Job: halt 25 film frames at one depth in a slotted rack. One stop stands on the inner face of each side plate, and the pair works together.

Positions are from the plate's front lower inner corner, y rearward, z up.

- The inner faces are 198 mm apart and consist of rib tips at 4.8 mm pitch.
- M3 screws come through the plate at y 176, z 33.6 and 110.4 mm, and end 6 mm past the rib tips.
- The frames are 228 mm in diameter and lie from z 12.5 to 129 mm. Their centres must stop at y 105 to 106 mm.
- An optional cover sheet at z 143 to 145 mm, in a groove from z 143 to 146 mm, must stop too.
- With the rack standing on its rear, each stop takes 20 N rearward and 28 N outward.

Make 2,000 a year, for clean-room use with water and isopropanol.

A frame's round shoulder touches the stop's front inner edge, so the section sets the depth. Flat bar 10 × 6 mm with R1 edges puts that edge's centre at y 172, 94 mm from the middle. The frame's centre then lies √(115² − 94²) = 66.25 mm ahead, at y 105.75. The radius also keeps a sharp corner off the frame.

At 133 mm long, the bar runs from z 12 to 145 and catches the lowest frame as well as the cover sheet. It lies across many rib tips, which spread the screws' clamping force.

The two M3 threads go right through the 6 mm, twice the screw's diameter, and the screws end flush. They sit off centre, 44.9 mm below and 31.9 mm above the middle.

6063-T6 is ample for these loads. The bar is sawn, milled to R1 along its four long edges, drilled, tapped and anodised.

CAD program (CadQuery, mm):

```python
"""Rear stop. Origin: middle of the bar, at y 176, z 78.5 in the rack; +X points up there, +Y rearward."""

import cadquery as cq

SLOTS, PITCH, FIRST_SEAT = 25, 4.8, 12.5
SLOT_W = 3.8
SLOT_Z = [FIRST_SEAT + SLOT_W / 2 + i * PITCH for i in range(SLOTS)]
STOP_W, STOP_T, STOP_R, STOP_Y, STOP_BOTTOM = 10, 6, 1, 176, 12
STOP_L = 133  # reaches into the cover groove
STOP_Z = STOP_BOTTOM + STOP_L / 2
STOP_SCREW_D = 3  # DIN 7984
STOP_SCREWS = [(STOP_Y, SLOT_Z[i]) for i in (4, -5)]
STOP_HOLES = [(z - STOP_Z, 0) for _, z in STOP_SCREWS]

result = (
    cq.Workplane("XY")
    .box(STOP_L, STOP_W, STOP_T)
    .edges("|X")
    .fillet(STOP_R)
    .faces(">Z")
    .workplane(origin=(0, 0, 0))
    .pushPoints(STOP_HOLES)
    .hole(STOP_SCREW_D)
)
```
